Close the top of a sampler's moving tower. The lid also ends the probe's upward travel and carries a cable conduit's holder.

In the tower's axes (x right, y back, z up), the tower below ends at z 187 and measures x -30 to 49, y 0 to 53. On the right a plastic mast reaches z 212, with M3 threads in its top at x 43.5, y 15 and 38. On the left a sheet tab with its outer face at x -30 has M3 threads at z 197, y 11 and 42.

At x -2, y 26 the lift nut's screws rise to z 209. A rubber ring, 17 across and 3 thick, goes between them and the lid; the motor can push with 60 N. The conduit's holder stands on top with two M3 screws at x -20, y 20 and 32, and is tugged at every move.

A shallow box, open below, gives the roof stiff edges from thin sheet. It is 80 by 53 by 26, in 1 mm stainless 304.

The roof's underside is at z 212, so it rests on the mast, and the 3 mm ring under it meets the nut's screws at z 209. Two screws go down into the mast. Two more go through the left wall into the tab: without them, the 60 N at x -2 would lift a roof held only on its right edge.

The conduit's holder needs threads, and 1 mm has none worth using. Two clinch nuts sit under the roof; they must be hardened stainless, because ordinary ones won't press into 304.

The blank is laser-cut, then bent four times, sides first. Front and back then close over the corners with 0.4 mm gaps, so nothing is welded. Tumbling rounds the edges that hands touch.

The model, in FreeCAD:

```python
"""Tower cap."""

import FreeCAD as App
import Part
from FreeCAD import Vector
import math

RIGHT = Vector(1, 0, 0)
BACK = Vector(0, 1, 0)
UP = Vector(0, 0, 1)
BOTH = (-1, 1)
CLEAR = {2.5: 2.9, 3: 3.4, 4: 4.5, 5: 5.5, 6: 6.6}
CLINCH = {3: (4.2, 6.3, 1.5), 4: (5.4, 7.9, 2)}  # shank, body, height
TOWER_D = 52
COLUMN_X = 49
CAP_Z = (187, 213)
COVER_X = -30
SHEET = 1
CAP_X = COVER_X - SHEET
TAB_SCREW_Y = (11, 42)
TAB_SCREW_Z = 197
CAP_SCREW_AT = (43.5, (15, 38))
CONDUIT_AT = (-39.5, 26)
HOLDER_SCREW_X = -20
HOLDER_SCREW_PITCH = 12


def block(x, y, z):
    return Part.makeBox(x[1] - x[0], y[1] - y[0], z[1] - z[0], Vector(x[0], y[0], z[0]))


def drilled(shape, points, way, d, depth):
    return shape.cut([Part.makeCylinder(d / 2, depth, p, way) for p in points])


def folded(x, top, low, t):
    """The section of a bent sheet, open below, in the XZ plane."""
    bend = 2 * t
    left, right, z = x[0] + bend, x[1] - bend, top - bend

    def line(a, b):
        return Part.makeLine(Vector(a[0], 0, a[1]), Vector(b[0], 0, b[1]))

    def corner(cx, side, r):
        k = r * math.sqrt(0.5)
        return Part.Arc(Vector(cx + side * r, 0, z), Vector(cx + side * k, 0, z + k), Vector(cx, 0, z + r)).toShape()

    edges = [
        line((x[1], low), (x[1], z)),
        corner(right, 1, bend),
        line((right, top), (left, top)),
        corner(left, -1, bend),
        line((x[0], z), (x[0], low)),
        line((x[0], low), (x[0] + t, low)),
        line((x[0] + t, low), (x[0] + t, z)),
        corner(left, -1, t),
        line((left, top - t), (right, top - t)),
        corner(right, 1, t),
        line((x[1] - t, z), (x[1] - t, low)),
        line((x[1] - t, low), (x[1], low)),
    ]
    return Part.Face(Part.Wire(edges))


CAP_SCREWS = [Vector(CAP_SCREW_AT[0], y, CAP_Z[1]) for y in CAP_SCREW_AT[1]]
TAB_SCREWS = [Vector(CAP_X, y, TAB_SCREW_Z) for y in TAB_SCREW_Y]
HOLDER_AT = [(HOLDER_SCREW_X, CONDUIT_AT[1] + s * HOLDER_SCREW_PITCH / 2) for s in BOTH]


def pan(x, y, top, low, t):
    """A box of sheet, open below, whose front and back close the corners."""
    bend, gap = 2 * t, 0.4
    sides = folded(x, top, low, t)
    sides.translate(BACK * (y[0] + bend))
    ends = folded(y, top, low, t)
    ends.rotate(Vector(0, 0, 0), UP, 90)
    ends.translate(RIGHT * (x[0] + bend))
    parts = [ends.extrude(RIGHT * (x[1] - x[0] - 2 * bend))]
    for wall in ((y[0], y[0] + t), (y[1] - t, y[1])):
        parts.append(block(x, wall, (low, top - bend - gap)))
    for wall in ((x[0], x[0] + t), (x[1] - t, x[1])):
        parts.append(block(wall, (y[0] + t + gap, y[1] - t - gap), (low, top - bend - gap)))
    return sides.extrude(BACK * (y[1] - y[0] - 2 * bend)).multiFuse(parts).removeSplitter()


cap = pan((CAP_X, COLUMN_X), (0, TOWER_D + SHEET), CAP_Z[1], CAP_Z[0], SHEET)
cap = drilled(cap, CAP_SCREWS, UP * -1, CLEAR[3], SHEET)
cap = drilled(cap, TAB_SCREWS, RIGHT, CLEAR[3], SHEET)
cap = drilled(cap, [Vector(x, y, CAP_Z[1]) for x, y in HOLDER_AT], UP * -1, CLINCH[3][0], SHEET)

result = cap
Part.show(result)
```
